Inside a welded polypropylene drain box, a loose screen 177.3 mm long and 3 mm thick catches broken wafers and is lifted out for cleaning; a ledge on each end wall has to hold it level, 53.65 mm above the floor. The end walls stand 178.3 mm apart and have a level groove for the ledge, 6.55 mm wide and 1.5 mm deep, which runs 56.65 mm from the rear wall's inner face to a weir. At worst the fragments of a full lot lie on the screen, 25 wafers of 27 g or about 7 N, in running rinse water; two boxes with two ledges each make 600 a year.

A plain strip does this: 56.65 mm long, 9.5 mm wide and 6.35 mm thick, routed from polypropylene sheet so that it can be welded to the box.

Of the width, 1.5 mm sits in the wall's groove and 8 mm stands out under the screen. The screen is 1 mm shorter than the box. Even when it is pushed against one wall, 7 mm of it still rests on the far ledge, so it can't drop through.

The thickness leaves 0.2 mm of play in the groove. The groove sets the height, so both ledges come out level without a jig.

Strength is no concern. Even if all the fragments pile up at one end, 7 N at that ledge's tip gives 7 × 8 = 56 N mm on a root of 56.65 × 6.35² / 6 = 381 mm³, or 0.15 MPa.

The part in CadQuery (millimetres):

```python
"""Screen ledge.

Its underside is z = 0, and the edge in the wall's groove x = 0. The rear wall's inner face is at y = -59.65.
"""

import cadquery as cq

REBATE = 1.5
BOX_Y = (-66, 74)
BOX_T = 6.35
WEIR_Y = -3
LEDGE_W = 8

BOX_IN_Y = (BOX_Y[0] + BOX_T, BOX_Y[1] - BOX_T)

result = (
    cq.Workplane("XY", origin=(0, BOX_IN_Y[0], 0))
    .box(LEDGE_W + REBATE, WEIR_Y - BOX_IN_Y[0], BOX_T, centered=False)
)
```
